A steered wheel unit works over 90 degrees each way and must be stopped positively at about 95. A radial peg, 12 in diameter, turns with it; the peg's axis is 36 above a fixed steel plate and its tip reaches a radius of 125. The plate has an M12 thread at 105 degrees on each side, at a radius of 122, and a bearing ring with a radius of 105 stands 20 high beside it. Design the piece that the peg strikes, 400 a year, for the steering's peak of 450 N m.

The peg must stop 10 degrees short of the thread. At a radius of 122 that is 21 mm, made up of the peg's own 6 and 15 for the block. A round block of 30 diameter gives this, and needs no alignment when it is screwed down. It clears the bearing ring by 2.

It is 45 high, so the peg, whose upper side is at 42, meets solid metal and not the screw's head. A 13.5 hole runs right through for an M12 screw.

At the peg the force is 450 / 0.12 = 3.75 kN, which bends the block's foot with 135 N m, or 53 MPa. A screw tightened to 40 kN keeps the foot closed up to 180 N m. S235 round bar is enough: sawn, drilled and zinc plated.

The model, in OpenSCAD:

```openscad
// Stop block.

$fn = 96;

clear_12 = 13.5;  // clearance hole, ISO 273
stop_block = [30, 45];
eps = 0.01;

module disc(d, z0, z1) {
    translate([0, 0, z0])
        cylinder(d = d, h = z1 - z0);
}

difference() {
    disc(stop_block[0], 0, stop_block[1]);
    disc(clear_12, -eps, stop_block[1] + eps);
}
```
